On a can gripper, a sheet guide hangs beside the cans and gathers a loose group as the gripper comes down. This part holds the guide 15 mm out from the edge of the gripper's main plate. That edge is 14 mm high and 406 mm long; the guide is 390 mm long. Three M5 screws pass through the guide into the plate's edge, at mid-height, one in the middle and one 155 mm to each side. Pushing 18 cans sideways takes about 28 N, at worst 180 mm below the screws. The gripper gets splashed and wiped, and 800 are needed a year.

Three loose spacers would set the distance, but the thin guide could bend between them, and they are awkward to hold while the screws go in. One continuous bar supports the guide along its full 390 mm.

The 15 mm gap suggests 15 mm square bar, a stock size, so nothing needs milling. It is sawn to length and drilled with three 5.5 mm holes. Centred on the screws, it stands only 0.5 mm past the plate's edge above and below.

The push tips the guide with 28 x 0.18 = 5 N·m. Over half the edge's height that is 5 / (3 x 0.007) = 240 N a screw, little for M5, so the bar needs no screws of its own.

6061 is light on the end of an arm. Brushing takes off the saw marks, and anodising stands up to wiping.

CAD program (CadQuery, mm):

```python
"""Guide strip. The manifold is the gripper's main plate: x = 0 is its edge, z = 0 its upper face."""

import cadquery as cq

CLEARANCE = {3: 3.4, 4: 4.5, 5: 5.5, 6: 6.6, 8: 9, 10: 11}
GUIDE_L = 390
GUIDE_PITCH = 155
GUIDE_STRIP_T = 15
MANIFOLD_T = 14

GUIDE_HOLES = [(k * GUIDE_PITCH, -MANIFOLD_T / 2) for k in (-1, 0, 1)]

# On the YZ plane local x runs along y and local y along z
result = (
    cq.Workplane("YZ")
    .center(0, -MANIFOLD_T / 2)
    .rect(GUIDE_L, GUIDE_STRIP_T)
    .extrude(GUIDE_STRIP_T)
    .cut(
        cq.Workplane("YZ")
        .pushPoints(GUIDE_HOLES)
        .circle(CLEARANCE[5] / 2)
        .extrude(GUIDE_STRIP_T)
    )
)
```
